Service work on a 24 V bench press starts at the back of its cabinet, where a removable panel closes an opening 226 mm wide and 148 high and carries the supply socket and the fuse holder. Measured from the middle of the opening's lower edge, with x to the right as seen from the machine's front, the corner posts stand 2 mm inside the cabinet's rear edge, reach inward to x ±99 and have M3 threads at x ±106, heights 19 and 131; socket and holder have M12 bodies with flats 11 mm apart and nuts 14 across flats, reach up to 27 mm in, and are wired to a power switch at the front, at x -76.5. The fuse is changed and the plug pushed in from outside, spilt electrolyte is wiped off with alcohol, and 300 panels are needed a year.

A flat sheet is enough, because the posts hold it at four corners and it bears little but the push of a plug. It is laser-cut from 2 mm DC01 steel and powder-coated. Two millimetres also fills the step behind the posts, so the panel lies flush with the cabinet's edge.

The outline is 225.2 x 147.2 mm, which leaves 0.4 all round for the coating and for bending errors in the cabinet.

Socket and fuse holder sit at x -85 and -55, height 41, on the same side as the power switch, so the supply leads can run along one wall. The socket's nut is 16.2 mm across its corners and clears the post by 5.9 mm.

Both openings are cut 12.4 mm round with flats 11.4 apart, 0.4 larger than the bodies. The coating needs that: 0.06 to 0.1 mm of powder on each edge takes 0.12 to 0.2 off both sizes and leaves the bodies 0.2 to 0.28 of play. Openings only 0.2 larger would leave them 0.08 at best and none at worst. The flats stop the bodies from turning when a nut is tightened or the fuse cap is unscrewed.

CAD program (OpenSCAD, mm):

```openscad
// Rear panel.

$fn = 96;

WIDTH = 230;
FOOT_H = 12;
CABINET_H = 150;
SHEET = 2;
SHELL_BEND = 1;
SEAM = 0.4;
FLOOR_Z = FOOT_H + SHEET;
POST = 14;
POST_X = WIDTH / 2 - SHEET - POST / 2;
PANEL_SCREW_ZS = [33, 145];
PANEL_HOLE = 3.6;
// supply socket and fuse
REAR_Z = 55;
SOCKET_X = -85;
FUSE_X = -55;
REAR_THREAD = 12;
REAR_FLATS = 11;
BASE_Z = FOOT_H + CABINET_H;
eps = 0.01;

// The panel lies inside the cabinet's edge; y is the height above the bench, 14 more than above the opening's lower edge.
module panel_outline() {
    difference() {
        translate([0, (FLOOR_Z + BASE_Z) / 2])
            offset(r = SHELL_BEND)
                square([WIDTH - 2 * SHEET - 2 * SEAM - 2 * SHELL_BEND,
                        BASE_Z - FLOOR_Z - 2 * SEAM - 2 * SHELL_BEND], center = true);
        for (s = [-1, 1], z = PANEL_SCREW_ZS)
            translate([s * POST_X, z])
                circle(d = PANEL_HOLE);
    }
}

module rear_hole() {
    intersection() {
        circle(d = REAR_THREAD + 0.4);  // the coating takes up to 0.2 of the play
        square([2 * REAR_THREAD, REAR_FLATS + 0.4], center = true);  // flats keep socket and holder from turning
    }
}

difference() {
    linear_extrude(SHEET)
        panel_outline();
    for (x = [SOCKET_X, FUSE_X])
        translate([x, REAR_Z, -eps])
            linear_extrude(SHEET + 2 * eps)
                rear_hole();
}
```
